- Lies between two lead-acid batteries and the steel tray that carries them in a mobile robot. It keeps them from sliding and the steel from chafing their cases.
- The batteries stand side by side and cover 277 x 229 mm; together they weigh 34 kg.
- Tray: flat floor, 279 x 232 mm between its rims, with 3 mm radii at the foot of each rim.
- The height between tray and batteries is fixed at 3 mm.
- Indoors; vibration from floor joints; traces of battery acid are possible.
- The pad is bonded to the tray. 1,000 a year.

One pad under both batteries is quicker to lay than two and cannot be mixed up. EPDM rubber grips the plastic cases and resists dilute acid. It is cut from 3 mm sheet on a steel-rule die, a cheap tool that suits a flat outline.

The pad measures 270 x 221 mm. That keeps it 4.5 mm from the side rims and 5.5 mm from the end rims, clear of the 3 mm radii, so it lies flat. The batteries overhang it by only 3.5 to 4 mm.

The pressure is 334 N over 59,700 mm², less than 0.01 MPa, so the rubber hardly sinks. The corners have a 4 mm radius.

The part in CadQuery (millimetres):

```python
"""Battery pad."""

import cadquery as cq

WALL_X = 143
BATTERY = (138, 229, 210)
PAD_T = 3
BATTERY_PAD = (2 * WALL_X - 16, BATTERY[1] - 8)
PAD_R = 4

result = (
    cq.Workplane("XY")
    .rect(*BATTERY_PAD)
    .extrude(PAD_T)
    .edges("|Z")
    .fillet(PAD_R)
)
```
